Each rigid axle of a toy truck hangs on two lower links and one upper link in the middle. The lower ones can't stop the axle from moving sideways, so the upper one must.

Datum: its hinge axis on the chassis, which lies across the truck.

1. The chassis has two bearings of 4.36 mm, from 3.3 to 7.5 mm on each side of the middle. They open along the hinge axis, so the link is laid in. The chassis's wall is 3.2 mm behind the axis.
2. The axle has a ball socket of 6.2 mm, centred 42.5 mm from the hinge axis. Its mouth flares by 54 degrees to each side.
3. The link swings 18 degrees, and the axle rolls 10 degrees each way about the socket.
4. At the socket it takes 20 N sideways, or 20 N along the link.
5. It works dry, in dust.
6. Two per truck make 120,000 a year.

Sideways load decides the shape, since 20 N at the socket gives 850 N mm at the hinge. I therefore use the bearings' whole width, with a trunnion 15 mm long and 4.2 mm across. Its two ends take about 79 N each, and bend with 24 MPa at their roots. Nylon carries that and runs dry.

The other end is a ball of 6 mm, with a cored hole so that it doesn't sink. Its neck narrows to 3.2 mm to stay clear of the socket's mouth.

Between them lies a plate 6 mm wide and 1.6 mm thick. A flange runs along each edge, 4.6 mm high near the hinge, where the bending is greatest, and falling to 2 mm toward the ball. The stress beside the hinge is then about 27 MPa. A spine below and three cross ribs stiffen the plate.

The mould parts through the trunnion and the ball, so no slides are needed.

The model, in build123d:

```python
"""Upper link."""

import math
from functools import cache
from build123d import *

DRAFT = 1
BALL_D = 6
NECK_D = 3.2
TOP_LINK_IN, TOP_LINK_OUT, TOP_LINK_W = (40.6, 0, 78), (82, 0, 68.3), 6
TOP_PIVOT_D = 4.2
TOP_HUB_D = 5
CHEEK_Y = (3.3, 7.5)
TOP_LINK_L = math.dist(TOP_LINK_IN, TOP_LINK_OUT)


def rect(x0, x1, y0, y1, r=0):
    with BuildSketch() as sketch:
        with Locations(((x0 + x1) / 2, (y0 + y1) / 2)):
            Rectangle(abs(x1 - x0), abs(y1 - y0))
        if r:
            fillet(sketch.vertices(), r)
    return sketch.sketch


def outline(points, r=0):
    """A polygon whose corners are rounded by r, or each by its own third number."""
    corners = [tuple(p[:2]) for p in points]
    turn = sum(a[0] * b[1] - a[1] * b[0] for a, b in zip(corners, corners[1:] + corners[:1]))
    with BuildSketch() as sketch:
        Polygon(*(corners if turn > 0 else corners[::-1]), align=None)
        for p in points:
            if radius := p[2] if len(p) > 2 else r:
                fillet(sketch.vertices().sort_by_distance((*p[:2], 0))[0], radius)
    return sketch.sketch


def around(points):
    """A closed symmetric outline from its left half."""
    return points + [(p[0], -p[1], *p[2:]) for p in reversed(points)]


def drafted(sketch, z0, z1, draft=DRAFT, edge=0, plane=Plane.XY):
    """The sketch at z0, extruded to z1 with its sides leaning in, and its far edges rounded."""
    way = math.copysign(1, z1 - z0)
    solid = Solid.extrude(sketch.face().moved(Location((0, 0, z0))), (0, 0, z1 - z0))
    if draft:
        solid = solid.draft([f for f in solid.faces() if abs(f.normal_at().Z) < 0.5], Plane((0, 0, z0), z_dir=(0, 0, way)), draft)
    if edge:
        solid = solid.fillet(edge, solid.edges().group_by(Axis.Z)[-1 if way > 0 else 0])
    return solid.moved(plane.location)


def pad(sketch, z0, z1, draft=DRAFT, edge=0, plane=Plane.XY):
    add(drafted(sketch, z0, z1, draft, edge, plane))


def pegs(points, d, z0, z1, draft=DRAFT, plane=Plane.XY):
    """Round pegs, d across at z0 and drafted toward z1."""
    h, places = abs(z1 - z0), [Plane((*p[:2], z0), z_dir=(0, 0, z1 - z0)) for p in points]
    tip = d / 2 - h * math.tan(math.radians(draft))
    return [(Solid.make_cone(d / 2, tip, h, at) if draft else Solid.make_cylinder(d / 2, h, at)).moved(plane.location) for at in places]


def bore(points, d, z0, z1, draft=0, plane=Plane.XY):
    add(pegs(points, d, z0, z1, draft, plane), mode=Mode.SUBTRACT)


ALONG_Y = Plane((0, 0, 0), x_dir=(1, 0, 0), z_dir=(0, 1, 0))  # sketches on it are (x, -z)
ALONG_X = Plane.YZ


def across(sketch, y0, y1):
    """A sketch in x and z, extruded from y0 to y1."""
    return drafted(sketch, -y0, -y1, 0, plane=Plane.XZ)


def turned(profile, plane=Plane.XY):
    """A solid of revolution about the plane's z, from (radius, place) along its outside."""
    with BuildPart() as part:
        with BuildSketch(Plane.XZ):
            add(outline([(0, profile[0][1]), *profile, (0, profile[-1][1])]))
        revolve(axis=Axis.Z)
    return part.part.moved(plane.location)


def ball(at, r):
    return Solid.make_sphere(r, Plane(at, x_dir=(0, 1, 0), z_dir=(0, 0, 1)))


def link_ball(x):
    add(ball((x, 0, 0), BALL_D / 2))
    bore([(x, 0)], 1.8, -BALL_D, BALL_D)  # cored


@cache
def make_upper_link():
    """Its wide trunnion and its two flanges take the axle's side loads."""
    w, end, r = TOP_LINK_W / 2, TOP_LINK_L - 7.5, TOP_PIVOT_D / 2
    pivot = [(TOP_HUB_D / 2, w + 0.1), (r, w + 0.15), (r, CHEEK_Y[1] - 0.3), (r - 0.3, CHEEK_Y[1])]
    with BuildPart() as link:
        add(turned([(a, -y) for a, y in reversed(pivot)] + pivot, ALONG_Y))
        for side in (-1, 1):
            pad(outline(around([(0, w), (end - 1.5, w), (end + 1, 1)])), 0, side * 0.8, 3)
            for x in (end - 24, end - 13.5, end - 3):  # cross ribs
                pad(rect(x - 0.7, x + 0.7, -w + 0.1, w - 0.1), 0, side * 1.8, 3)
            flange = drafted(rect(-1, end, side * (w - 1.6), side * (w - 0.05)), 0, 5)
            add(flange & across(outline([(0, 0), (0, 2), (3, 4.6), (11, 4.6), (end - 2, 2), (end - 1.9, 0)]), -5, 5))
        pad(rect(0, end, -0.9, 0.9), 0, -2, 3)  # spine
        add(turned([(2.1, end - 2.5), (2.1, end + 1), (NECK_D / 2, TOP_LINK_L - 2.8), (NECK_D / 2, TOP_LINK_L)], ALONG_X))
        link_ball(TOP_LINK_L)
    return link.part


result = make_upper_link()
```
